This block closes the rear end of a 7 bar air cylinder, stops its piston and cushions the last of the stroke. Distances run from the tube's end face, on the bore axis.

- Tube: 63.5 mm bore, sealed by a 59.5 × 2.5 O-ring
- Piston: stops with its face 6 mm inside the tube; its 22 mm hub reaches 20 mm into the block
- Cushion seal: snap-in, 22 × 30 × 5
- Four M8 bolts on a 56.5 mm square, heads bearing 38.1 mm back
- On three side faces, 15.9 mm back: a G3/8 air port; opposite it, a cushion needle (M6 × 0.75, 7.9 mm head, 3 mm seat, 9 mm circlip); between them, a switch seat, G3/8 with a 13 mm probe passage and two 1/4-20 holes 35.5 mm apart
- Room: 85 mm square
- Mass matters
- 2,500 a year

Everything here is a bore, a thread or a flat face, so the block is sawn from 6061-T6, turned on the bore axis and milled and drilled from the sides. In steel it would weigh about 1 kg more.

It is 76.2 mm square. A 63.4 mm spigot, 6 mm long, centres the tube, and its end is the piston's stop. The O-ring groove leaves 2.0 mm for the 2.5 mm cord, a 20% squeeze.

Behind the cushion seal, a 26 mm pocket goes 23.4 mm deep, which leaves 3.4 mm beyond the hub's tip. Port and switch passages both break into this pocket. Once the hub has closed the seal, trapped air can leave only through a 2.5 mm hole in the spigot's face, past the needle and into the pocket. The bolt holes are 9 mm.

The model, in CadQuery:

```python
"""Rear block."""

from math import radians, tan
import cadquery as cq

IN = 25.4
DRILL_POINT = 140
LEAD_IN = 0.5
BLOCK = 3 * IN
BLOCK_LENGTH = 1.5 * IN
BLOCK_BREAK = 0.3
BORE = 2.5 * IN
TIE_PITCH = 56.5  # ISO 15552 pattern of a 63 bore
TIE_HOLE = 9
PORT_BACK = 5 / 8 * IN
# Taps are (d, pitch, depth, drill, drill_depth)
PORT = (16.66, IN / 19, 13, 15.25, 16)
PORT_PASSAGE = 10
PROBE_PASSAGE = 13  # for the 1/2 x 1.025 inch probe of an end-of-stroke cylinder switch
SWITCH_PITCH = 35.5
SWITCH_TAP = (IN / 4, IN / 20, 13, 5.1, 17)  # 1/4-20 UNC
SPIGOT, SPIGOT_D = 6, BORE - 0.1
TUBE_RING_BORE = 59.5
TUBE_GROOVE_AT, TUBE_GROOVE = 1.2, 3.3
RECESS_D, RECESS = 52, 1
CUSHION_D, CUSHION = 30, 5
CUSHION_GROOVE, CUSHION_LIP_D, CUSHION_LIP = CUSHION + 0.2, 28, 1.5
POCKET_D, POCKET = 26, 23.4
PASSAGE_DEPTH = 28
BLEED_D, BLEED_OFFSET = 2.5, 18.5
NEEDLE_TAP = (6, 0.75, 18, 5.25, 21.5)
NEEDLE_BORE, NEEDLE_BORE_DEPTH, NEEDLE_SEAT = 8, 10, 3
NEEDLE_MOUTH, NEEDLE_MOUTH_DEPTH = 9, 2.6
CIRCLIP_GROOVE_D, CIRCLIP_GROOVE, CIRCLIP_AT = 9.4, 0.9, 1.2  # DIN 472


def turned(points):
    """A round piece about Z, from the (diameter, z) corners of its half section."""
    section = cq.Workplane("XZ").polyline([(d / 2, z) for d, z in points]).close()
    return section.revolve(360, (0, 0, 0), (0, 1, 0))


def groove(outer, root, start, width):
    return [(outer, start), (root, start), (root, start + width), (outer, start + width)]


def point_length(d):
    return d / 2 / tan(radians(DRILL_POINT / 2))


def drilled(d, depth, lead=0):
    """The room that a drill leaves below z = 0, with a countersink of lead."""
    mouth = [(d + 2 * lead, 0), (d, -lead)] if lead else [(d, 0)]
    return turned([(0, 0), *mouth, (d, -depth), (0, -depth - point_length(d))])


def tapped(tap, lead=LEAD_IN):
    """The room of a tapped hole below z = 0."""
    d, _, depth, drill, drill_depth = tap
    mouth = [(d + 2 * lead, 0), (d, -lead)] if lead else [(d, 0)]
    thread = turned([(0, 0), *mouth, (d, -depth), (0, -depth)])
    return thread.union(drilled(drill, drill_depth))


def placed(tool, workplane):
    """The tool at each point of the workplane, its Z along the normal."""
    return workplane.eachpoint(lambda loc: tool.val().moved(loc), True)


SPIGOT_OUTSIDE = [(SPIGOT_D, 0), *groove(SPIGOT_D, TUBE_RING_BORE, TUBE_GROOVE_AT, TUBE_GROOVE), (SPIGOT_D, SPIGOT - LEAD_IN), (SPIGOT_D - 2 * LEAD_IN, SPIGOT)]
CUSHION_FLOOR = SPIGOT - RECESS - CUSHION_LIP - CUSHION_GROOVE
SPIGOT_INSIDE = [(RECESS_D, SPIGOT), (RECESS_D - 2 * RECESS, SPIGOT - RECESS), (CUSHION_LIP_D + 2 * LEAD_IN, SPIGOT - RECESS),
                 (CUSHION_LIP_D, SPIGOT - RECESS - LEAD_IN), (CUSHION_LIP_D, CUSHION_FLOOR + CUSHION_GROOVE),
                 (CUSHION_D, CUSHION_FLOOR + CUSHION_GROOVE), (CUSHION_D, CUSHION_FLOOR), (POCKET_D, CUSHION_FLOOR)]
port_side = 1

seat_face = cq.Plane((0, BLOCK / 2, -PORT_BACK), (1, 0, 0), (0, 1, 0))
port_face, needle_face = (cq.Plane((side * BLOCK / 2, 0, -PORT_BACK), (0, 1, 0), (side, 0, 0)) for side in (port_side, -port_side))

block = (
    cq.Workplane("XY")
    .box(BLOCK, BLOCK, BLOCK_LENGTH, centered=(True, True, False))
    .translate((0, 0, -BLOCK_LENGTH))
    .faces("<Z")
    .edges()
    .chamfer(BLOCK_BREAK)
    .union(turned([(0, 0), *SPIGOT_OUTSIDE, (0, SPIGOT)]))
    .cut(turned([(0, SPIGOT), *SPIGOT_INSIDE, (POCKET_D, -POCKET), (0, -POCKET)]))
)

tie_spots = cq.Workplane("XY").rarray(TIE_PITCH, TIE_PITCH, 2, 2)
block = block.cut(placed(drilled(TIE_HOLE, BLOCK_LENGTH, LEAD_IN), tie_spots))

seat = tapped(PORT).union(drilled(PROBE_PASSAGE, PASSAGE_DEPTH))
switch_spots = cq.Workplane(seat_face).pushPoints([(-SWITCH_PITCH / 2, 0), (SWITCH_PITCH / 2, 0)])
block = block.cut(placed(seat, cq.Workplane(seat_face).pushPoints([(0, 0)])))
block = block.cut(placed(tapped(SWITCH_TAP), switch_spots))

port = tapped(PORT).union(drilled(PORT_PASSAGE, PASSAGE_DEPTH))
block = block.cut(placed(port, cq.Workplane(port_face).pushPoints([(0, 0)])))

# The trapped cushion air bleeds past the needle into the pocket
needle_bore = turned([
    (0, 0),
    (NEEDLE_MOUTH + 2 * BLOCK_BREAK, 0),
    (NEEDLE_MOUTH, -BLOCK_BREAK),
    *groove(NEEDLE_MOUTH, CIRCLIP_GROOVE_D, -CIRCLIP_AT, -CIRCLIP_GROOVE),
    (NEEDLE_MOUTH, -NEEDLE_MOUTH_DEPTH),
    (NEEDLE_BORE, -NEEDLE_MOUTH_DEPTH - (NEEDLE_MOUTH - NEEDLE_BORE) / 2),
    (NEEDLE_BORE, -NEEDLE_BORE_DEPTH),
    (0, -NEEDLE_BORE_DEPTH),
])
needle = needle_bore.union(tapped(NEEDLE_TAP, 0)).union(drilled(NEEDLE_SEAT, PASSAGE_DEPTH))
block = block.cut(placed(needle, cq.Workplane(needle_face).pushPoints([(0, 0)])))
block = block.cut(drilled(BLEED_D, SPIGOT + PORT_BACK).translate((-port_side * BLEED_OFFSET, 0, SPIGOT)))

result = block
```
